Two depth cameras in each robot, one in the head and one in the chest, need holding in front of the same upright post. Design one part for both places; that makes 400 a year.

Take the post's front face as z = 0, with x across and y up, both from the camera's centre. The post is about 40 mm wide and has two M4 threads at x 0, y ±24. The camera's flat back must stand at z 52. The camera is 124 mm long, 29 high and weighs 105 g. Its two M4 threads, 8 mm deep, are in its back at x ±47.5.

The camera is screwed on first, and then both go onto the post from the front, so a straight key must reach all four screws. Strides shake it with up to 3 g. It sits inside the covers, dry and warm.

The load is only 0.105 x 3 x 9.81 = 3 N, so access for the key decides the shape. Sintered PA12 makes the foot, legs and bar in one piece without a tool.

The foot is 32 x 62 mm and 4 mm thick. Its screws at y ±24 lie above and below the 29 mm high camera, so the key passes with 6 mm to spare beside the heads.

The bar that carries the camera is 110 x 20 x 4 mm. Two legs, 3 mm wide and 20 mm deep, splay from x 16 at the foot to x 36 at the bar. That brings the support close to the camera's screws at x ±47.5, yet leaves their heads free from behind, where the foot is only 16 mm to either side. All four holes are 4.5 mm, which leaves some play for aiming the camera.

CAD program (FreeCAD, mm):

```python
"""Camera bracket."""

import FreeCAD as App
import Part
from FreeCAD import Vector

LEFT, RIGHT = 1, -1
SIDE = {LEFT: "left", RIGHT: "right"}
CLEAR = {2: 2.4, 2.5: 2.9, 3: 3.4, 4: 4.5, 5: 5.5, 6: 6.6, 8: 9}
CAMERA_SCREWS = 95
CAMERA_Y = -58
POST_T = 12
BRACKET_SCREWS = [Vector(0, y, 4) for y in (-24, 24)]


def oblong(x0, x1, y0, y1, z, thickness, radius):
    """A plate from z upward, with rounded corners."""
    plate = Part.makeBox(x1 - x0, y1 - y0, thickness, Vector(x0, y0, z))
    corners = [e for e in plate.Edges if e.BoundBox.ZLength > thickness / 2]
    return plate.makeFillet(radius, corners)


def drill(shape, places, d, depth):
    """Holes going down from the places."""
    holes = [Part.makeCylinder(d / 2, depth, p - Vector(0, 0, depth)) for p in places]
    return shape.cut(holes)


reach = -CAMERA_Y - POST_T / 2

base = oblong(-16, 16, -31, 31, 0, 4, 6)
legs = []
for side in SIDE:
    corners = [(13, 4), (16, 4), (36, reach - 4), (33, reach - 4), (13, 4)]
    profile = Part.makePolygon([Vector(side * x, 10, z) for x, z in corners])
    legs.append(Part.Face(profile).extrude(Vector(0, -20, 0)))
front = oblong(-55, 55, -10, 10, reach - 4, 4, 5)

part = base.multiFuse(legs + [front]).removeSplitter()
camera_screws = [Vector(side * CAMERA_SCREWS / 2, 0, reach) for side in SIDE]
part = drill(part, BRACKET_SCREWS + camera_screws, CLEAR[4], 4)

result = part
Part.show(result)
```
